The last spur gear in a robot's wrist passes the drive to the shaft that spins the tool. Any play here shows at the welding nozzle.

Measured from the shaft's 19 mm shoulder:
- the seat is 11.98 mm in diameter and 13.8 mm long, and ends in an M4 thread; a washer of 16 mm and its screw hold the gear;
- a square-ended key, 4 mm wide and 12 long, stands 1.5 mm proud;
- the driving gear has 27 straight teeth, module 2, 20°, and reaches from 0 to 12 mm; its axis is 44 mm away;
- the cover's inner face is at 21 mm.

The shaft needs up to 6.5 N m, in both directions, and turns at up to 4,860 rpm. Backlash in the mesh is to be 0.1 mm, half from each gear. The room is greased and closed. Make 300 a year.

With 27 teeth on the driver, 44 mm centres at module 2 leave 17 teeth. That is about the fewest that a 20° hob cuts without noticeable undercut, so no profile shift is needed.

The gear is 14 mm wide. It covers the driver's 12 mm, and it stands 0.2 mm beyond the end of the shaft, so the washer presses on the gear and clamps it to the shoulder. Washer and screw head still fit under the cover.

The root circle is 29 mm, which leaves 6.4 mm of steel at the keyway's corners. Peak tooth force is 6.5/0.017 = 382 N, about 50 MPa at the root.

Accuracy and wear decide the rest: 16MnCr5, turned, hobbed, broached and case-hardened, then ground in the bore and on the flanks. The bore has 0.02 mm of play, and the teeth are thinned by 0.05 mm.

The part in CadQuery (millimetres):

```python
"""Transfer gear."""

import math
import cadquery as cq

LEAD_IN = 0.5
KEYS = {12: (4, 4, 2.5)}
MODULE = 2
TRANSFER_TEETH = 17
SPUR_BACKLASH = 0.025
KEYED_FACE = 14
TRAIN_BORE = 12


def polar(radius, angle):
    return radius * math.cos(math.radians(angle)), radius * math.sin(math.radians(angle))


def keyway_top(d):
    _, height, depth = KEYS[d]
    return d / 2 + height - depth + 0.3


def half_gap(module, teeth, radius, backlash):
    """Half the angle between two involute flanks of 20 degrees, at that radius."""
    pitch, pressure = module * teeth / 2, math.radians(20)
    roll = math.acos(min(1, pitch * math.cos(pressure) / radius))
    return math.degrees((math.pi * module / 2 + backlash) / (2 * pitch) - math.tan(pressure) + pressure + math.tan(roll) - roll)


def tooth_gap(module, teeth, backlash, width):
    """One gap, about the x axis."""
    pitch = module * teeth / 2
    root, tip = pitch - 1.25 * module, pitch + 1.15 * module
    foot = max(root, pitch * math.cos(math.radians(20)))
    flank = [polar(r, half_gap(module, teeth, r, backlash)) for r in (foot, (3 * foot + 2 * tip) / 5, tip)]
    floor = polar(root, half_gap(module, teeth, foot, backlash))
    opposite = [(x, -y) for x, y in flank]
    return (
        cq.Workplane("XY")
        .moveTo(*floor)
        .lineTo(*flank[0])
        .threePointArc(flank[1], flank[2])
        .lineTo(tip + module, 0)
        .lineTo(*opposite[2])
        .threePointArc(opposite[1], opposite[0])
        .lineTo(floor[0], -floor[1])
        .close()
        .extrude(width)
    )


def tip_diameter(module, teeth):
    return module * (teeth + 2)


teeth = TRANSFER_TEETH
width = KEYED_FACE
hole = TRAIN_BORE

gear = (
    cq.Workplane("XY")
    .circle(tip_diameter(MODULE, teeth) / 2)
    .circle(hole / 2)
    .extrude(width)
    .faces("|Z")
    .edges()
    .chamfer(LEAD_IN)
)

gap = tooth_gap(MODULE, teeth, SPUR_BACKLASH * MODULE, width)
for k in range(teeth):
    gear = gear.cut(gap.rotate((0, 0, 0), (0, 0, 1), (k + 0.5) * 360 / teeth))

keyway = cq.Workplane("XY").box(keyway_top(hole), KEYS[hole][0], width, centered=(False, True, False))

result = gear.cut(keyway)
```
